- Right wall of a robot's lift; carries crank, drive and swing arms.
- Datum: x from mid-vehicle, z from ground; depths from the wall's inner face.
- Floor plate top z 32.94; M6 holes at x −115, −55, 60, 175, 235; 8 mm dowels at x −82 and 205; all at depth 9.5.
- Crank bearing, 62 × 16, at (208, 99).
- Reducer on the inner face at (290, 99): pilot 60, four M6 on radius 35, at 45° to x and z.
- Pivot shafts, 25 mm, at (±138, 52).
- Gusset inside: M8 taps at x −102, −40, 24, z 48 and 72.
- Stop pin, 12 mm, at (165.7, 86.9); M8 × 1 taps for sensors at (242.3, 71.5) and (222.5, 140.5).
- Keep clear: cross bar, x 261–271, to z 57; links above z 92 behind x 133; arms from depth 19.6.
- Loads: bearing 10 kN, each pivot 3.5 kN, gear teeth 4.7 kN.
- 600 a year.

Gear mesh and linkage both depend on the distances between these bores. One 19.05 mm plate of 6061 holds them all, laser-cut to outline, with the seats finished in one set-up. The thickness takes the 16 mm bearing and leaves a 3 mm lip behind it, and stays inside the arms.

The rear edge is only 86 mm high, under the moving links. Round the crank the plate rises to 155 mm. The nose that carries the reducer starts at z 60 and passes over the cross bar.

10 kN, from the rod's pull and the overhung gear together, presses the 62 × 16 mm seat with 10 MPa. Gusset and reducer screws are countersunk in the outer face, so nothing stands out toward the arms.

The rear dowel sits in a round hole and locates the wall. The front one sits in a 10 mm slot, which takes up pitch error and the aluminium's expansion.

CAD program (build123d, mm):

```python
"""Drive cheek. x is the brief's x, y is its height z, and z is the depth from the inner face."""

import math
from build123d import *

UP = (Align.CENTER, Align.CENTER, Align.MIN)
SIDES = (-1, 1)  # rear, front


def tan(degrees):
    return math.tan(math.radians(degrees))


def cos(degrees):
    return math.cos(math.radians(degrees))


def polar(r, degrees, centre=(0, 0)):
    return centre[0] + r * cos(degrees), centre[1] + r * cos(degrees - 90)


def bearing_to(a, b):
    return math.degrees(math.atan2(b[1] - a[1], b[0] - a[0]))


T_FLOOR = 7.94
T_CHEEK = 19.05
CLEAR = {3: 3.4, 4: 4.5, 5: 5.5, 6: 6.6, 8: 9}
PITCH = {3: 0.5, 4: 0.7, 5: 0.8, 6: 1, 8: 1.25, 10: 1.5}
SINK = 2.24  # ISO 10642 head, in diameters
LEAD_IN = 0.5
DOWEL = (8, 20)
DOWEL_SLIP = DOWEL[0] + 0.02
FLOOR_Z = 25
BASE_Z = FLOOR_Z + T_FLOOR
STROKE, LIFT_Z = 60, 190
CHEEK_STEP = (252, 60)  # the drive cheek's nose passes over the cross bar
CHEEK_TOP = 86
CHEEK_TAIL = -170
FOOT_TAP = 19
CHEEK_SCREW_X = (-115, -55, 60, 175, 235)
CHEEK_DOWEL_X = (-82, 205)
DOWEL_HOLE = 15
DOWEL_SLOT = 10  # the rear dowel locates the drive cheek; the front one only clocks it, in a slot this long
PIVOT_SEAT = 25
PIVOT_X = 138
PIVOT_Z = 52
SWING_L = 96
TOP_FLAT = 13.5
TOP_PIVOT_Z = LIFT_Z - TOP_FLAT
CRANK_AT, THROW, ROD_L = (208, 99), 25, 119.2  # the crank starts near its dead centre, as the toggles pull hardest when low
MODULE = 2
GEAR_TEETH = 60
PINION_TEETH = 22
PINION_AT = (CRANK_AT[0] + MODULE * (GEAR_TEETH + PINION_TEETH) / 2, CRANK_AT[1])
BEARING_D = 62
BEARING_W = 16
BEARING_LIP = 54
BEARING_BORE = BEARING_D - 0.02
GEARBOX_PILOT = 60
GEARBOX_PITCH_R = 35
GEARBOX_PASS = 40
PILOT_DEEP = 3.5
STOP_PIN = (12, 30)
STOP_PIN_ANGLE = 196
TRACK_R = 44
GUSSET_SCREWS = [(x, z) for x in (-102, -40, 24) for z in (48, 72)]


def knee_at(height):
    """The front knee with the lift raised by `height`."""
    rise = (TOP_PIVOT_Z + height - PIVOT_Z) / 2
    return PIVOT_X - math.sqrt(SWING_L**2 - rise**2), PIVOT_Z + rise


def crank_angle(height):
    reach = math.dist(CRANK_AT, knee_at(height))
    return bearing_to(CRANK_AT, knee_at(height)) % 360 - math.degrees(math.acos((reach**2 + THROW**2 - ROD_L**2) / (2 * reach * THROW)))


TRACK = [STOP_PIN_ANGLE - crank_angle(h) for h in (0, STROKE)]  # where the pin lies in the gear at each end of the stroke
STOP_PIN_AT, STOP_PIN_SEAT = polar(TRACK_R, STOP_PIN_ANGLE, CRANK_AT), STOP_PIN[0] - 0.03
END_SENSORS = [polar(TRACK_R, crank_angle(h) + end, CRANK_AT) for h, end in zip((0, STROKE), TRACK[::-1])]  # each sees the track's far end come in


def at(origin, z=(0, 0, 1), x=None):
    return Plane(origin, z_dir=z, x_dir=x or ((0, 1, 0) if z[0] else (1, 0, 0))).location


def bore(d, depth=None, sink=0.0, tapped=False):
    """What a drill takes out, from z = 0 down: through if depth is None; sink is the countersink's diameter. A tapped hole keeps its core for three pitches more."""
    r, core = d / 2, (d - PITCH.get(d, 0)) / 2
    mouth = [(0, 0), (sink / 2, 0), (r, r - sink / 2)] if sink else [(0, 0), (r, 0)]
    if depth is None:
        foot = [(r, -80), (0, -80)]
    elif tapped:
        end = depth + 3 * PITCH[d]
        foot = [(r, -depth), (core, -depth), (core, -end), (0, -end - core / tan(59))]
    else:
        foot = [(r, -depth), (0, -depth - r / tan(59))]
    return turned(mouth + foot)


def turned(profile):
    """A solid of revolution about z from (radius, z) points."""
    return Solid.revolve(Face(Wire.make_polygon([(r, 0, z) for r, z in profile])), 360, Axis.Z)


def drilled(points, z, d, depth=None, sink=0.0, tapped=False, up=False):
    """The same hole at each point, from height z downward (or upward)."""
    tool = bore(d, depth, sink, tapped)
    return [Location((x, y, z), (180 * up, 0, 0)) * tool for x, y in points]


def countersunk(points, z, size, up=False):
    return drilled(points, z, CLEAR[size], sink=SINK * size, up=up)


def cheek_outline(driven):
    x, z = CRANK_AT
    with BuildSketch() as flat:
        if driven:
            end, top = PINION_AT[0] + 37, z + TRACK_R + 12
            head = [(CHEEK_STEP[0], BASE_Z), CHEEK_STEP, (end, CHEEK_STEP[1]), (end, z + 42), (x + 30, top), (x - 18, top), (x - TRACK_R - 16, z + 10), (x - TRACK_R - 16, CHEEK_TOP)]
        else:
            end, top = x + 40, z + 40
            head = [(end, BASE_Z), (end, z + 18), (end - 22, top), (x - 18, top), (x - 70, CHEEK_TOP)]
        Polygon((CHEEK_TAIL, BASE_Z), *head, (CHEEK_TAIL + 30, CHEEK_TOP), (CHEEK_TAIL, PIVOT_Z + 12), align=None)
        fillet(flat.vertices().filter_by_position(Axis.Y, BASE_Z + 1, LIFT_Z), 10)
    return flat.sketch


def dowel_slot():
    """What the mill takes out, from z = 0 down, with its lead-in."""
    with BuildPart() as slot:
        with BuildSketch():
            SlotOverall(DOWEL_SLOT, DOWEL_SLIP)
        extrude(amount=-DOWEL_HOLE)
        with BuildSketch():
            SlotOverall(DOWEL_SLOT + 2 * LEAD_IN, DOWEL_SLIP + 2 * LEAD_IN)
        extrude(amount=-2 * LEAD_IN, taper=45)
    return slot.part


GEARBOX_SCREWS = [polar(GEARBOX_PITCH_R, a, PINION_AT) for a in (45, 135, 225, 315)]
driven = True

way, outline = 1 if driven else -1, cheek_outline(driven)
inner = lambda points, *a, **k: drilled(points, 0, *a, up=driven, **k)
seat = turned([(0, 0), (BEARING_D / 2 + LEAD_IN, 0), (BEARING_BORE / 2, way * LEAD_IN), (BEARING_BORE / 2, way * BEARING_W), (BEARING_LIP / 2, way * BEARING_W), (BEARING_LIP / 2, way * T_CHEEK), (0, way * T_CHEEK)])
with BuildPart() as plate:
    with BuildSketch():
        add(outline)
    extrude(amount=way * T_CHEEK)
    add(Pos(*CRANK_AT) * seat, mode=Mode.SUBTRACT)
    add(inner([(s * PIVOT_X, PIVOT_Z) for s in SIDES], PIVOT_SEAT, sink=PIVOT_SEAT + 2 * LEAD_IN), mode=Mode.SUBTRACT)
    add(countersunk(GUSSET_SCREWS, way * T_CHEEK, 8, up=not driven), mode=Mode.SUBTRACT)
    add([at((x, BASE_Z, way * T_CHEEK / 2), (0, -1, 0)) * bore(6, FOOT_TAP, tapped=True) for x in CHEEK_SCREW_X], mode=Mode.SUBTRACT)
    if driven:
        with Locations(PINION_AT):
            Cylinder(GEARBOX_PILOT / 2, PILOT_DEEP, align=UP, mode=Mode.SUBTRACT)
            Cylinder(GEARBOX_PASS / 2, T_CHEEK, align=UP, mode=Mode.SUBTRACT)
        add(countersunk(GEARBOX_SCREWS, T_CHEEK, 6), mode=Mode.SUBTRACT)
        add(inner(END_SENSORS, 8) + inner([STOP_PIN_AT], STOP_PIN_SEAT, sink=STOP_PIN[0] + 2 * LEAD_IN), mode=Mode.SUBTRACT)
        rear, front = (at((x, BASE_Z, T_CHEEK / 2), (0, -1, 0)) for x in CHEEK_DOWEL_X)
        add([rear * bore(DOWEL_SLIP, DOWEL_HOLE, DOWEL[0] + 2 * LEAD_IN), front * dowel_slot()], mode=Mode.SUBTRACT)

result = plate.part
```
